A desk's upper section sits on two pedestals and bridges the kneehole between them. This piece is its lower front member. Measure from the desk's centreline and front face.

- End boards stand 906 mm apart and can be grooved 10 mm deep, but no groove may show at the front.
- Pedestals support it from 187 mm outwards. Each has a 10 mm dowel standing 15 mm proud at 331 mm, 11 mm back, and pilot holes for 4 mm screws at 241 and 421 mm, 31 mm back.
- Drawers slide over it, 22 mm above the pedestals.
- Two upright dividers stand on it at 198 mm, with pilot holes for 4 mm screws 40 mm back.
- Drawer stops sit on it, held by 3 mm screws at 117, 279 and 383 mm, 31 mm back.
- Runners and a 6 mm dust board join its rear edge.
- The open centre drawer presses down with about 200 N at each side, 6 mm inside the kneehole.
- 120 a year.

The drawer's load lands only 6 mm from the pedestals, so bending is slight and the joints set the size. From the front come the dowel at 11 mm, the screws at 31 and 40 mm, then a 10 mm deep groove for runners and dust board. That adds up to a 60 mm width without any cut meeting another. The thickness is the 22 mm between pedestals and drawers.

I use pine, sawn, then tenoned, grooved and drilled. The end tenons are 6 mm thick and 9.5 mm long. They are cut back 12 mm at the front, so the grooves in the end boards can stop out of sight.

The dowel holes are 10.5 mm wide, which lets the section drop on by hand, and 16 mm deep, which leaves 6 mm under the drawers. Pedestal screws are countersunk from above and divider screws from below, so that neither drawers nor pedestals touch a head. Pilot holes for the stops place them without measuring. The lower front edge is rounded to 1.5 mm.

The part in CadQuery (millimetres):

```python
"""Long rail."""

import cadquery as cq

WIDTH = 950
STOCK = 22  # thickness of the planed frame timber; all pine is dried to 9 % moisture
PEDESTAL_W = 288
EASE = 1.5  # radius on outer corners, drawer fronts, the pulls' lips and the top section's lower edges
PLY = 6  # panels, and the tongues that share their grooves
PLAY, FLOAT = 0.2, 0.5  # across a glued joint; beyond a tenon, a tongue or a panel's edge
GROOVE_W, GROOVE_D = PLY + PLAY, 10
TONGUE_L = GROOVE_D - FLOAT
WEB_RAIL_W = 60
WEB_SETBACK = 12
DIVIDER_SCREW_Y = 40
DOWEL_L = 30
DOWEL_DRY_D = 10.5
FIXING_X = 90
STOP_W = 22
STOP_T = 6
STOP_IN = 70
FRONT_T = 20


class Screw:
    def __init__(self, d, length, clear, pilot):
        self.d, self.length, self.clear, self.pilot = d, length, clear, pilot


FIXING, LONG = Screw(4, 40, 4.5, 2.8), Screw(4, 35, 4.5, 2.8)
SMALL = Screw(3, 20, 3.4, 2)
TIP_ROOM = 1
OPENING_W = PEDESTAL_W - 2 * STOCK
KNEEHOLE_W = WIDTH - 2 * PEDESTAL_W
PEDESTAL_X = (WIDTH - PEDESTAL_W) / 2
SILL_SCREW_Y, STOP_PILOT = FRONT_T + STOP_W / 2, SMALL.length - STOP_T + TIP_ROOM
SPAN = WIDTH - 2 * STOCK
DIVIDER_X = (KNEEHOLE_W + STOCK) / 2
BOTH = (-1, 1)
BAYS = [(-PEDESTAL_X, OPENING_W), (0, KNEEHOLE_W), (PEDESTAL_X, OPENING_W)]  # the three top openings: middle, width
RAIL_FIXINGS = [(x + s * FIXING_X, SILL_SCREW_Y) for x, w in BAYS[::2] for s in BOTH]


def stop_screws(opening=OPENING_W, x=0):
    """Where a drawer's two stops are screwed to the rail under it."""
    return [(x + s * (opening / 2 - STOP_IN), SILL_SCREW_Y) for s in BOTH]


def long_rail():
    # underside up
    tenons = cq.Workplane("XY", origin=(0, WEB_SETBACK, (STOCK - PLY) / 2)).box(
        SPAN + 2 * TONGUE_L, WEB_RAIL_W - GROOVE_D - WEB_SETBACK, PLY, centered=(True, False, False)
    )
    groove = cq.Workplane("XY", origin=(0, WEB_RAIL_W, STOCK / 2)).box(WIDTH, 2 * GROOVE_D, GROOVE_W)
    return (
        cq.Workplane("XY")
        .box(SPAN, WEB_RAIL_W, STOCK, centered=(True, False, False))
        .edges("<Y and >Z")
        .fillet(EASE)
        .union(tenons)
        .cut(groove)
        .copyWorkplane(cq.Workplane("XY", origin=(0, 0, STOCK)))
        .pushPoints([(s * PEDESTAL_X, STOCK / 2) for s in BOTH])
        .hole(DOWEL_DRY_D, DOWEL_L / 2 + TIP_ROOM)
        .copyWorkplane(cq.Workplane("XY", origin=(0, 0, STOCK)))
        .pushPoints([(s * DIVIDER_X, DIVIDER_SCREW_Y) for s in BOTH])
        .cskHole(LONG.clear, 2 * LONG.d, 90)
    )


result = (
    long_rail()
    .copyWorkplane(cq.Workplane("YX"))
    .pushPoints([(y, x) for middle, w in BAYS for x, y in stop_screws(w, middle)])
    .hole(SMALL.pilot, STOP_PILOT)
    .copyWorkplane(cq.Workplane("YX"))
    .pushPoints([(y, x) for x, y in RAIL_FIXINGS])
    .cskHole(FIXING.clear, 2 * FIXING.d, 90)
)
```
